This is the eye by which a crane hook lifts a towed vehicle out of the sea, with 30.5 kN at the worst snatch; four are made a year. It is welded to a 45 mm round cross bar that has a flat 273 mm long, 16 mm above the bar's axis, and it swings 90° each way between two cheeks whose inner faces are 295.4 mm apart. Lying down, it lands on 16 mm stop pins that reach to 122.7 mm from the centre, 48 mm out from the axis and 18 mm from the lug's middle plane. Bought M12 ball plungers, 26 mm long, must point outward 30 mm above the axis, with their noses 0.5 mm short of the cheeks, to hold it upright.

A hook on a swinging crane should slide to the middle by itself, so the eye is peaked: two legs rise at 42 to 47° to an 18 mm inner radius. Each leg carries at most 15.25 kN / sin 42° = 23 kN. At its narrowest it is 29 × 20 mm, which makes 39 MPa of direct tension and leaves room for bending when the hook sits off centre.

The stop pins' near sides lie 10 mm from the middle plane, so 20 mm plate lands on them exactly at 90°. It is cut by laser from 316, like the bar it is welded to, and passivated after welding.

The two feet are 44 mm long and set wide apart, out to 136 mm, which brings the load close to the cheeks and shortens the bar's bending arm. Their lower edges are bevelled 6 mm on both sides for filled-out welds. M12 holes, threaded 18 mm deep, enter the feet's ends for the plungers.

The part in CadQuery (millimetres):

```python
"""Lift lug."""

import math
import cadquery as cq

BAR_FLAT = 16
LUG_T, LUG_FOOT, LUG_KNEE, LUG_TOP, LUG_TIP_R, LUG_EYE_TOP, LUG_EYE_R = 20, (92, 136), 45, 155, 35, 122, 18
LUG_BEVEL = 6  # on both sides of each foot, for welds that are filled out to fillets on the bar's flat
DETENT_R = 30
PLUNGER_D = 12
PITCH = {3: 0.5, 4: 0.7, 5: 0.8, 6: 1, 8: 1.25, 10: 1.5, 12: 1.75, 16: 2}
DRILL_POINT = 118


def tapped(at, d, depth):
    """The cutter of a blind tapped hole that runs along -x from its mouth."""
    pitch = PITCH[d]
    core, deep = round(d - pitch, 1), depth + 3 * pitch
    tip = deep + core / 2 / math.tan(math.radians(DRILL_POINT / 2))
    outline = [(0, 0), (d, 0), (d, depth), (core, depth), (core, deep), (0, tip)]
    return (
        cq.Workplane("XY", origin=at)
        .polyline([(-x, diameter / 2) for diameter, x in outline])
        .close()
        .revolve(360, (0, 0), (1, 0))
    )


def lug_profile():
    crown_x = LUG_TIP_R * math.cos(math.radians(50))
    crown_y = LUG_TOP - LUG_TIP_R + LUG_TIP_R * math.sin(math.radians(50))
    eye_x = LUG_EYE_R * math.cos(math.radians(45))
    eye_y = LUG_EYE_TOP - LUG_EYE_R + LUG_EYE_R * math.sin(math.radians(45))
    return (
        cq.Workplane("XY")
        .moveTo(crown_x, crown_y)
        .threePointArc((0, LUG_TOP), (-crown_x, crown_y))
        .lineTo(-LUG_FOOT[1], LUG_KNEE)
        .lineTo(-LUG_FOOT[1], BAR_FLAT)
        .lineTo(-LUG_FOOT[0], BAR_FLAT)
        .lineTo(-LUG_FOOT[0], 2 * BAR_FLAT)
        .lineTo(-eye_x, eye_y)
        .threePointArc((0, LUG_EYE_TOP), (eye_x, eye_y))
        .lineTo(LUG_FOOT[0], 2 * BAR_FLAT)
        .lineTo(LUG_FOOT[0], BAR_FLAT)
        .lineTo(LUG_FOOT[1], BAR_FLAT)
        .lineTo(LUG_FOOT[1], LUG_KNEE)
        .close()
    )


def make_lift_lug():
    plunger = tapped((LUG_FOOT[1], DETENT_R, 0), PLUNGER_D, 18)
    return (
        lug_profile()
        .extrude(LUG_T / 2, both=True)
        .faces("<Y")
        .edges("|X")
        .chamfer(LUG_BEVEL)
        .cut(plunger)
        .cut(plunger.mirror("YZ"))
    )


result = make_lift_lug()
```
